Under a robotic mower, the cutting motor stands in a plastic cup with its shaft pointing down through the floor. Water and grass juice reach the floor from below. This part stops what creeps past the screws and the shaft from getting up beside the motor.

- Motor face: flat, 62 mm across.
- Cup floor: flat, at least 68 mm across, with a 12 mm shaft hole in the middle.
- Six M4 screws pass from the floor into the motor, evenly spaced on a circle of 44 mm.
- The motor must stay square to the floor within a few hundredths of a millimetre, since it carries a disc at 2,800 rpm.
- The motor's face gets warm.
- One per mower; 50,000 a year.

Both faces are flat and clamped by six screws, so a thin flat ring is enough. I use solid EPDM, which stands water and warmth. Foam would be too soft here: the motor would tilt as the screws are tightened.

For the same reason it is only 0.6 mm thick. The screws squeeze it by about a sixth, to 0.5 mm, so uneven tightening can tilt the motor by no more than a small part of that. It covers the motor's whole face, 62 mm. The middle is open to 24 mm, which keeps rubber well away from the turning shaft.

The six holes are 4.3 mm. That leaves almost 7 mm of rubber outside each and almost 8 mm inside, so water that climbs along a thread is shut in on both sides. The shape is flat and has no fine detail, so a steel-rule die cuts it from sheet in one stroke.

The model, in FreeCAD:

```python
"""Motor gasket."""

import math
import FreeCAD as App
import Part
from FreeCAD import Vector

CLEAR = 4.3
CUTTER_MOTOR = (62, 64)
MOTOR_CIRCLE = 44
MOTOR_GASKET = 0.6


def polar(radius, angle, centre=(0, 0)):
    return (centre[0] + radius * math.cos(math.radians(angle)), centre[1] + radius * math.sin(math.radians(angle)))


def circle_of(count, radius, first=0, centre=(0, 0)):
    return [polar(radius, first + 360 * k / count, centre) for k in range(count)]


def holes(places, start, end, diameter):
    return [Part.makeCylinder(diameter / 2, end - start, Vector(x, y, start)) for x, y in places]


gasket = Part.makeCylinder(CUTTER_MOTOR[0] / 2, MOTOR_GASKET)  # the motor squeezes it by a sixth
gasket = gasket.cut(holes([(0, 0)], 0, MOTOR_GASKET, 24))
gasket = gasket.cut(holes(circle_of(6, MOTOR_CIRCLE / 2), 0, MOTOR_GASKET, CLEAR))

result = gasket
Part.show(result)
```
